A hardened 2.97 mm rod slides 1.85 mm to and fro through the wall of a small air cylinder. This piece guides the rod and closes the 4.73 mm bore in which its O-ring lies, against 6.5 bar. Taking the shoulder around that bore as zero and measuring away from the seal, the housing has a 6.5 mm plain bore to 0.75 mm, then an M7 × 0.5 thread to 3.2 mm. A moving steel part comes as near as 3.45 mm. The only access is straight along the axis through a 7.2 mm opening, and a fitter must be able to take the piece out with a hand tool to change the seal. The guide runs in grease; 1,000 are needed a year.

The air pushes on the ring between rod and seal bore with only 0.65 × π/4 × (4.73² − 2.97²) = 7 N, so guiding the rod matters more than strength. Brass C360 runs well against a hardened, greased rod and turns cleanly. The bush is turned, threaded and reamed to 3 mm, which leaves the rod 0.03 mm of play.

It is 3.1 mm long, so the moving part stays 0.35 mm away. A thread centres poorly, so a 6.47 mm pilot at the seal end locates the bush in the plain bore. Its end face is turned flat, since it seats on the shoulder and forms one wall of the seal's groove. A relief of 6.2 mm separates thread and pilot.

A slot 1 mm wide and 0.6 mm deep takes a screwdriver through the opening. Below it, 2.5 mm of unbroken bore remains to guide the rod.

The part in FreeCAD (millimetres):

```python
"""Seal retainer. The shoulder it seats on is at z = 10.5; the brief's distances run from there towards -z, and the seal lies on the +z side."""

import FreeCAD as App
import Part
from FreeCAD import Vector

LEAD_IN, EDGE = 0.3, 0.2  # chamfers
RETAINER_M = 7
RETAINER_PITCH = 0.5
RETAINER_SEAT = 10.5
PILOT_D = RETAINER_M - RETAINER_PITCH  # the thread's bored core centres the retainer
ROD_D = 3
RETAINER_Z, RETAINER_THREAD, PILOT_L, PILOT_PLAY = 7.4, 1.6, 0.8, 0.03
RETAINER_RELIEF_D, RETAINER_SLOT_W, RETAINER_SLOT_DEPTH = 6.2, 1, 0.6


def turned(outline):
    """A turned piece from the (radius, z) corners of its section."""
    points = [Vector(radius, 0, z) for radius, z in outline]
    section = Part.Face(Part.makePolygon(points + points[:1]))
    return section.revolve(Vector(0, 0, 0), Vector(0, 0, 1), 360)


r, relief, pilot, rod = RETAINER_M / 2, RETAINER_RELIEF_D / 2, (PILOT_D - PILOT_PLAY) / 2, ROD_D / 2
thread_end = RETAINER_Z + RETAINER_THREAD
retainer = turned([
    (rod + LEAD_IN, RETAINER_Z), (r - EDGE, RETAINER_Z), (r, RETAINER_Z + EDGE), (r, thread_end - EDGE), (relief, thread_end + EDGE),
    (relief, RETAINER_SEAT - PILOT_L - EDGE), (pilot, RETAINER_SEAT - PILOT_L), (pilot, RETAINER_SEAT - EDGE), (pilot - EDGE, RETAINER_SEAT),
    (rod, RETAINER_SEAT), (rod, RETAINER_Z + LEAD_IN),
])
slot = Part.makeBox(2 * RETAINER_M, RETAINER_SLOT_W, RETAINER_SLOT_DEPTH, Vector(-RETAINER_M, -RETAINER_SLOT_W / 2, RETAINER_Z))

result = retainer.cut(slot)
Part.show(result)
```
